- 2,720,000 a year: 136 sheets make the four toothed cores of one stepper rotor, each core 17 mm long.
- Datum: shaft axis.
- Stator: bore 48.20 with teeth on a 7.2° pitch; the air gap is 0.1 a side.
- Shaft: seat 20.02, with a straight knurl of 1 mm pitch, 0.12 deep, and one straight slot 3 wide whose floor lies 8.8 from the axis. The cores must not slip at 2 N m each.
- Every second core must stand half a tooth, 3.6°, from the one before, on that same slot.
- One face of each core lies flat on a brittle ring magnet, 44 outside. Whatever touches the other face can be recessed.
- Field alternates at up to 1500 Hz.

Millions of equal sheets call for a progressive die, and 1500 Hz for thin electrical steel: M400-50A, 0.5 mm, 34 sheets to a core.

The outside is 48.00, for the 0.1 gap. The die leaves a little stock there, which is ground off once the cores are on the shaft. Fifty gaps, 1.75 wide and 1.3 deep with round floors, leave teeth of 3.02 - 1.75 = 1.27 mm, or 0.42 of the pitch.

The bore is 20.00, a press fit on the seat, whose knurl takes up the scatter of a punched bore. A tab 2.95 wide and 1 high enters the slot. The tooth pattern is set a quarter pitch off that tab, so a core that is turned over lands half a pitch away. One die therefore serves all four cores.

Five half-sheared pegs, 3 mm across and 0.25 high, lock each sheet into the next. They stand on one face only, so the side with the pits can lie flat on the magnet.

The model, in CadQuery:

```python
"""Rotor lamination."""

import cadquery as cq

SHEET_T = 0.5
ROTOR_TEETH = 50
TOOTH_PITCH = 360 / ROTOR_TEETH
ROTOR_D = 48
GAP_W, GAP_H = 1.75, 1.3  # between two teeth
PEG_D, PEG_H = 3, 0.25  # half-sheared interlocks
CORE_BORE = 20
TAB_W = 2.95
TAB_H = 1
ROTOR_PEGS = 5
ROTOR_PEG_R = 16


def pegs(z):
    return (
        cq.Workplane("XY", origin=(0, 0, z))
        .polarArray(ROTOR_PEG_R, 180 / ROTOR_PEGS, 360, ROTOR_PEGS)
        .circle(PEG_D / 2)
        .extrude(PEG_H)
    )


def add_pegs(sheet):
    """Half-shears: a peg on the front of the sheet, a pit in its back."""
    return sheet.union(pegs(-PEG_H)).cut(pegs(SHEET_T - PEG_H))


tab = cq.Workplane("XY").center(CORE_BORE / 2, 0).rect(2 * TAB_H, TAB_W).extrude(SHEET_T)

gaps = (
    cq.Workplane("XY")
    .polarArray(ROTOR_D / 2, TOOTH_PITCH * 0.25, 360, ROTOR_TEETH)
    .slot2D(2 * GAP_H, GAP_W)
    .extrude(SHEET_T)
)

sheet = (
    cq.Workplane("XY")
    .circle(ROTOR_D / 2)
    .circle(CORE_BORE / 2)
    .extrude(SHEET_T)
    .union(tab)
    .cut(gaps)
)

result = add_pegs(sheet)
```
